Two of these guides, side by side and joined along their length, form the spine of a vacuum frame for glass. In each slides a square steel bar that carries two suction cups.

Measured from the guide's middle, toward the open end from which the bar comes:
- Bar 31 mm square, edges chamfered 1 mm, sliding by hand. The guide's mouth is at 302 mm. Fully drawn out, 114 mm of bar remain inside.
- The two cups then put 1.47 kN on the bar, 768 mm beyond the mouth, in any direction across it.
- An index pin of 6 mm at 258 mm must reach 3.5 mm into the bar. Its weld-on body is 14 mm across and its pin extends 6 mm.
- A clamp screw, M10, presses on the bar's edge at 224 mm. It turns in a tapped boss that is welded on outside.
- An M8 stop screw enters at 200 mm, on the side away from the glass, through a nut that is welded on outside.
- Rain, wet glass. 120 a year.

Box section in 304, 40 x 40 x 4 mm, is already the guide: its 32 mm bore leaves the bar 1 mm of play in all. Stock section, rolled and welded, will not do, though: its inside corners are commonly about 4 mm, which leaves 41.9 mm across them for a bar that measures 42.4 mm, and its seam can stand proud in the bore. The section must be ordered cold-drawn, with inside corners of 1 mm at most and a smooth bore. It is sawn to 604 mm and drilled in a jig.

The walls are set by prying. The bar's moment is 1.47 kN × 0.768 m = 1.13 kNm, and only about 100 mm lie between the contacts at mouth and tail, so each sees over 11 kN. The small inside corners of about 1 mm let the chamfered bar bear close to the side walls, which carry that force in tension.

The index pin extends 6 mm and would reach only 1.5 mm into the bar through 4 mm of wall and 0.5 mm of play. A spot face, 14.5 mm wide and 2 mm deep, sinks its body and gives the full 3.5 mm. The clamp's 11 mm hole goes through a corner, so that the screw pushes the bar against two walls at once. The stop screw has a 9 mm hole.

The part in CadQuery (millimetres):

```python
"""Yoke tube."""

import math
import cadquery as cq

CLEAR = {3: 3.4, 4: 4.5, 5: 5.5, 6: 6.6, 8: 9, 10: 11, 12: 13.5}  # clearance holes for metric screws
YOKE = (40, 40, 4)
YOKE_HALF = 302
STEM_PIN_Z = 258
STEM_KNOB_Z = 224
PLUNGER_SEAT = (14.5, 2)
YOKE_STOP_Z = 200


def drill(at, along, diameter, depth):
    """The cutter of a hole that starts at a point and runs along a direction."""
    across = (1, 0, 0) if along[2] else (0, 0, 1)
    return cq.Workplane(cq.Plane(at, across, along)).circle(diameter / 2).extrude(depth)


def corner_of(section):
    return section[2] + 1 if section[2] < 5 else section[2]


def tube(section, start, end, holes=()):
    """A length of box section (width, depth, wall) along z; holes are (at, along, diameter, depth)."""
    width, depth, wall = section
    base = cq.Workplane("XY", origin=(0, 0, start))
    part = base.rect(width, depth).extrude(end - start).edges("|Z").fillet(corner_of(section))
    bore = (
        base.rect(width - 2 * wall, depth - 2 * wall)
        .extrude(end - start)
        .edges("|Z")
        .fillet(corner_of(section) - wall)
    )
    part = part.cut(bore)
    for hole in holes:
        part = part.cut(drill(*hole))
    return part


def apex(section):
    """From a square tube's axis to its rounded corner."""
    return section[0] / math.sqrt(2) - corner_of(section) * (math.sqrt(2) - 1)


plunger = [((YOKE[0] / 2, 0, STEM_PIN_Z), (-1, 0, 0), *hole) for hole in (PLUNGER_SEAT, (6.2, YOKE[2]))]
knob = apex(YOKE) / math.sqrt(2)

result = tube(
    YOKE,
    -YOKE_HALF,
    YOKE_HALF,
    [
        *plunger,
        ((knob, knob, STEM_KNOB_Z), (-1, -1, 0), CLEAR[10], 10),
        ((0, -YOKE[1] / 2, YOKE_STOP_Z), (0, 1, 0), CLEAR[8], YOKE[2]),
    ],
)
```
